A small cross-piece is needed in the mouth of a rover's wrist joint, to hold the joint's cap by one M3 x 5 countersunk screw on the axis. The cap is 2.5 mm thick and lies directly on top of the cross-piece. The room below the cap is 37 mm across and 2.5 mm deep down to two ledges, which begin 14 mm from the axis on opposite sides; each has an M2 thread 16 mm from the axis. Cables must pass on both sides. The cap's squeezed seal pushes outward, taken as 100 N. The cap is removed at each service, and eight cross-pieces are needed a year.

The screw has only 2.5 mm left below the cap, five turns of M3, and is undone often. Threads that short wear in aluminium, so I use 304 stainless sheet, 2.5 mm thick, laser-cut and tapped. The M3 screw is stainless too, and such a pair can seize when it is turned dry, so the screw is set with fresh removable thread locker at each service, which also lubricates the threads as it goes in.

The bar is 8 mm wide, which leaves over 14 mm on each side for cables. Its ends follow the round room at 36.8 mm, with 0.1 mm of play at each end. Bending is worst at the thread: 100 N over the 32 mm between the M2 screws gives 800 N mm, and the 5 mm of width left beside the hole has 5.2 mm³. That is 154 MPa, acceptable for 304 though not generous.

The M2 holes are countersunk, so that the cap lies flat. The countersinks come close to the bar's ends, which is the price of ledges so far out.

The model, in FreeCAD:

```python
"""Wrist bridge."""

import FreeCAD as App
import Part
from FreeCAD import Vector

CLEARANCE = {2: 2.4, 3: 3.4}
SUNK_HEAD = 2.24  # ISO 10642, times d
BRIDGE_W = 8
BRIDGE_T = 2.5
BARREL_D = 44
TEE_WALL = 3.5
CAP_SCREW_D = 3
BRIDGE_SCREW_D = 2

room_d = BARREL_D - 2 * TEE_WALL


def drill(d, depth, point, sink=0):
    """Threads are plain at their major diameter; sink is the mouth of a 90 degree countersink."""
    x, y, z = point
    tool = Part.makeCylinder(d / 2, depth + 1, Vector(x, y, z - depth - 0.5))
    if sink:
        height = (sink - d) / 2 + 0.6
        cone = Part.makeCone(d / 2 - 0.1, sink / 2 + 0.5, height, Vector(x, y, z + 0.5 - height))
        tool = tool.fuse(cone)
    return tool


def bridge():
    bar = Part.makeCylinder(room_d / 2 - 0.1, BRIDGE_T)
    bar = bar.common(Part.makeBox(BRIDGE_W, BARREL_D, BRIDGE_T, Vector(-BRIDGE_W / 2, -BARREL_D / 2, 0)))

    r = room_d / 2 - 2.5
    sink = round(SUNK_HEAD * BRIDGE_SCREW_D + 0.05, 1)
    holes = [drill(CLEARANCE[BRIDGE_SCREW_D], BRIDGE_T, (0, y, BRIDGE_T), sink) for y in (-r, r)]
    holes.append(drill(CAP_SCREW_D, BRIDGE_T, (0, 0, BRIDGE_T)))
    return bar.cut(holes).removeSplitter()


result = bridge()
Part.show(result)
```
